At both ends of a robot's wrist shaft, a bearing's inner ring has to be clamped endwise. The shaft is 50 mm across and ends 0.4 mm inside the ring's face, with an M10 thread in its centre. The ring's end face is 57 mm across, and just outside it the bearing's cage turns at a different speed.

A fixed cover lies over the end, with a 66 mm wide hollow whose floor is 12 mm from the ring's face. Nothing on the shaft may touch it.

The clamping must hold through constant small swings and reversing side thrust of about 2 kN. The place is greased and closed. Needed: 400 a year, two per robot.

A disc 56 mm across covers nearly the whole end face of the ring, yet stays inside it and off the cage. Inside its 0.8 mm edge chamfer it bears on a 2.2 mm wide annulus, about 360 mm². The screw is tightened to only about 30 N m, in thread locker. That gives some 15 kN, over seven times the side thrust, and 42 MPa on the annulus.

Bending sets this limit, as the disc spans from the screw's head, at a mean radius of 8 mm, to the ring's bore at 25 mm. Across its diameter that makes 15 kN x 17 mm / π = 81 N m on a section modulus of about 400 mm³, or 200 MPa on average. C45 takes this without hardening, as it yields at about 305 MPa; only the rim of the hole gives a little at the first tightening. The 40 kN that an M10 screw could give would make over 500 MPa and dish the disc toward the shaft. The shaft stops 0.4 mm short, so the washer seats on the ring and not on the shaft.

With 12 mm up to the cover, an ordinary M10 head on a stiff washer would not fit. I make the disc 8 mm thick and countersink its 11 mm hole to 22.4 mm. The head then lies flush, and 4 mm stays free under the cover.

It is turned, countersunk and parted off from bar in one go, then tumbled and blackened.

CAD program (CadQuery, mm):

```python
"""Shaft washer."""

import cadquery as cq

LEAD_IN = 0.8  # chamfer at seats and shaft ends
CLEARANCE = {3: 3.4, 4: 4.5, 5: 5.5, 6: 6.6, 8: 9, 10: 11, 12: 13.5, 16: 17.5}

SHAFT_WASHER_THICK = 8

result = (
    cq.Workplane("XY")
    .circle(56 / 2)
    .extrude(SHAFT_WASHER_THICK)
    .faces("<Z or >Z")
    .edges()
    .chamfer(LEAD_IN)
    .faces(">Z")
    .workplane(origin=(0, 0, SHAFT_WASHER_THICK))
    .cskHole(CLEARANCE[10], 22.4, 90)
)
```
